- One outer length of the cross beam that carries a gantry's turning clamp.
- Datum: the turning axis and the beam's centre height.
- Inner neighbour: a box length 200 mm wide, 220 mm high, 8 mm walls, ending 200 mm from the axis. Outer neighbour: an end plate whose inner face is at 723 mm.
- Beyond that plate, at 780 mm, a lift chain pulls up with at most 12.5 kN.
- On top: a sensor bracket with two M6 screws, at 258 and 276 mm, 16 mm in front of the centreline.
- On the front: a cable duct, also screwed to the inner neighbour, with one M6 screw at 226 mm, 4 mm below centre; a junction box with four M5 screws at 357 and 459 mm, 27 mm below and 55 mm above centre.
- A cable tray, a sensor arm and a turning stop need only flat faces.
- Both ends are closed after assembly. Twelve a year.

Its inner end must carry bending through a butt weld, so the walls should meet walls. I therefore continue the 200 x 220 x 8 box in S235, sawn square to 523 mm.

The chain gives 12.5 kN x 0.58 m = 7.3 kN m at that joint. The section's modulus is about 410,000 mm³, so the stress is about 18 MPa. No stiffeners are needed.

That sum counts on the full wall. Welded from outside only, a square edge fuses through about half of the 8 mm wall, which nearly doubles that stress and leaves a notch at the root. The inner end's outer edge is therefore bevelled all round at 30 degrees, 6 mm deep, leaving 2 mm of square edge. The weld needs the same on both sides, so I ask the inner neighbour's designer to bevel the facing edge likewise, at 30 degrees and 6 mm deep.

Once the ends are closed nobody can hold a nut inside. All seven fixings are therefore tapped straight into the 8 mm wall: two M6 on top, one M6 and four M5 in front. That is more than one diameter of thread for each. Six are drilled before welding, while the piece is still short and easy to handle. The duct's is marked through the duct and drilled after welding: the weld can shift this piece by about 1 mm, and the duct's 6.6 mm hole has only 0.3 mm of play. The model still has the duct's tapped hole already drilled in the unwelded piece.

CAD program (build123d, mm):

```python
"""Right beam end. The origin is at its inner end, 200 mm from the turning axis, at the beam's centre; z runs outward along the beam, x to the back and y up."""

from collections import namedtuple
from math import cos, radians, sin, tan
from build123d import *

RIGHT = (1, 0, 0)
LEFT = (-1, 0, 0)
BACK = (0, 1, 0)
FRONT = (0, -1, 0)
UP = (0, 0, 1)
SIDES = (1, -1)
ON_BASE = (Align.CENTER, Align.CENTER, Align.MIN)
Section = namedtuple("Section", "w h wall", defaults=(0, 0))  # round (d), flat (w, h) or box (w, h, wall)
Bore = namedtuple("Bore", "at along d depth kind size", defaults=("plain", 0))  # kind: plain, blind, tap (size: fine pitch), ream, hone, seat (flat floor), sink (size: mouth)
Folded = namedtuple("Folded", "path t radius length")  # path: the middle of the sheet, corner to corner
CLEAR = {4: 4.5, 5: 5.5, 6: 6.6, 8: 9, 10: 11, 12: 13.5, 14: 15.5, 16: 17.5, 20: 22}
PLATE = 12
CARRIAGE, CARRIAGE_Z, UPRIGHT_X = Section(200, 220, 8), 1888, 735
CARRIAGE_FRONT = -CARRIAGE.w / 2
CARRIAGE_END = UPRIGHT_X - PLATE
CARRIAGE_SEAM = 200  # the middle, with the spindle's seat, is a length that fits the mill; its butt welds are ground flush
DUCT_SCREWS, DUCT_SCREW_Z = [-698 + 308 * k for k in range(4)], 1884
JUNCTION_AT = (408, 1902)
JUNCTION_PITCH = (102, 82)
HOUSING_D = 160
HOUSING_PITCH = (152, 96)
PULLEY_Z = 2037
PULLEY_HUB = (116, 56)
UNION_LUG = (54, 18)
UNION_Z = PULLEY_Z + PULLEY_HUB[1]
UNION_STAY, UNION_STAY_SCREWS = Folded([(103, -270), (103, -215), (250, -215), (250, 0), (44, 0)], 6, 6, 30), (-260, -240)
UNION_STAY_Z = UNION_Z + UNION_LUG[1] + UNION_STAY.t / 2
PROXIMITY_R = 184
PROXIMITY_ANGLE = -5
PROXIMITY_SCREWS = (75, 93)


def grid(pitch):
    return [(a * pitch[0] / 2, b * pitch[1] / 2) for a in SIDES for b in SIDES]


def polar(r, angle):
    return (r * cos(radians(angle)), r * sin(radians(angle)))


PROXIMITY_AT = polar(PROXIMITY_R, PROXIMITY_ANGLE)
JUNCTION_SCREWS = [(JUNCTION_AT[0] + u, JUNCTION_AT[1] + v) for u, v in grid(JUNCTION_PITCH)]
PROXIMITY_FEET = [(PROXIMITY_AT[0] + x, PROXIMITY_AT[1]) for x in PROXIMITY_SCREWS]
CARRIAGE_HOLES = [Bore((0, CARRIAGE.h / 2, 0), FRONT, HOUSING_D, CARRIAGE.h, "hone")] + [
    Bore((y, CARRIAGE.h / 2, x), FRONT, d, CARRIAGE.wall, "tap") for d, points in ((8, grid(HOUSING_PITCH)), (6, PROXIMITY_FEET)) for x, y in points] + [
    Bore((CARRIAGE_FRONT, z - CARRIAGE_Z, x), RIGHT, d, CARRIAGE.wall, "tap") for d, points in ((6, [(x, DUCT_SCREW_Z) for x in DUCT_SCREWS]), (5, JUNCTION_SCREWS)) for x, z in points] + [
    Bore((CARRIAGE.w / 2, UNION_STAY_Z + y - CARRIAGE_Z, 0), LEFT, 6, CARRIAGE.wall, "tap") for y in UNION_STAY_SCREWS] + [
    Bore((y, -CARRIAGE.h / 2, x), BACK, CLEAR[8], CARRIAGE.wall) for x, y in grid(HOUSING_PITCH)]  # the middle length's drain holes, which also hold that length on the mill; this piece has none
LEFT_BEAM_END_HOLES, CARRIAGE_BEAM_HOLES, RIGHT_BEAM_END_HOLES = (
    [hole._replace(at=(*hole.at[:2], hole.at[2] - start)) for hole in CARRIAGE_HOLES if start < hole.at[2] < end]
    for start, end in ((-CARRIAGE_END, -CARRIAGE_SEAM), (-CARRIAGE_SEAM, CARRIAGE_SEAM), (CARRIAGE_SEAM, CARRIAGE_END)))


def rod(d, length, at=(0, 0, 0), along=UP, mode=Mode.ADD):
    with Locations(Plane(origin=at, z_dir=along).location):
        Cylinder(d / 2, length, align=ON_BASE, mode=mode)


def drill(holes):
    for hole in holes:
        rod(hole.d, hole.depth, hole.at, hole.along, Mode.SUBTRACT)
        if hole.kind == "sink":
            with Locations(Plane(origin=hole.at, z_dir=hole.along).location):
                Cone(hole.size / 2, 1, hole.size / 2 - 1, align=ON_BASE, mode=Mode.SUBTRACT)


def section_of(section):
    w, h, wall = section
    with BuildSketch(mode=Mode.PRIVATE) as cut:
        if wall:
            RectangleRounded(w, h, 2 * wall)
            RectangleRounded(w - 2 * wall, h - 2 * wall, wall, mode=Mode.SUBTRACT)
        elif h:
            Rectangle(w, h)
        else:
            Circle(w / 2)
    return cut.sketch


section = CARRIAGE
length = CARRIAGE_END - CARRIAGE_SEAM
holes = RIGHT_BEAM_END_HOLES
mitres = (0, 0)
bevel, bevel_angle = 6, 30  # for the butt weld, all round the inner end; the wall's last 2 mm stay square

with BuildPart() as piece:
    spare = section.h if any(mitres) else 0
    extrude(Pos(0, 0, -spare) * section_of(section), length + 2 * spare)
    if spare:
        split(bisect_by=Plane((0, 0, 0), z_dir=(0, -tan(radians(mitres[0])), 1)), keep=Keep.TOP)
        split(bisect_by=Plane((0, 0, length), z_dir=(0, -tan(radians(mitres[1])), 1)), keep=Keep.BOTTOM)
    inner_end = piece.faces().sort_by(Axis.Z)[0]
    chamfer(inner_end.outer_wire().edges(), bevel, bevel * tan(radians(bevel_angle)), reference=inner_end)
    drill(holes)

result = piece.part
```
